To reset a welding robot's joints after a crash, a fitter puts a pin gauge into a reamed hole on a machined face. Between uses that face must stay clean.

- Gauge hole: 4 mm across, in the middle of the face.
- Two M3 threads, 5 mm deep, lie 7 mm either side of the hole, on one line with it.
- The smaller of the two places has a flat of about 28 × 15 mm.
- Paint, spatter and grinding dust must stay off the bare metal round the hole.
- No load. It is taken off perhaps once a year, with a hex key.
- Two per robot, 8,000 a year.

It is a lid for a 4 mm hole, so I keep it to a flat plate: 24 × 11 mm, 1 mm thick, with corners rounded to 2 mm. That stays inside the smaller flat and reaches 3.5 mm past the gauge hole even across its narrow side.

Two 3.4 mm holes, 14 mm apart, match the threads. Each leaves 5 mm from its centre to the end of the plate, enough to carry an M3 head of 5.5 mm.

Stainless 304 needs no coating. Painted steel would chip at the screws, and the flakes or rust would end up on the face that the plate protects. The blanks are laser-cut from sheet and tumbled, since a burr would hold the plate off its seat and let dust in.

The model, in OpenSCAD:

```openscad
// Short zero cover.

$fn = 96;

clearance_3 = 3.4;
zero_cover_w = 11;  // they keep the gauge faces at the shoulder and elbow joints clean
zero_cover_t = 1;
zero_span = 14;
corner_r = 2;
eps = 0.01;

module zero_cover_flat() {
    difference() {
        offset(r = corner_r)
            square([zero_span + 10 - 2 * corner_r, zero_cover_w - 2 * corner_r], center = true);
        for (x = [-zero_span / 2, zero_span / 2])
            translate([x, 0])
                circle(d = clearance_3);
    }
}

linear_extrude(height = zero_cover_t)
    zero_cover_flat();
```
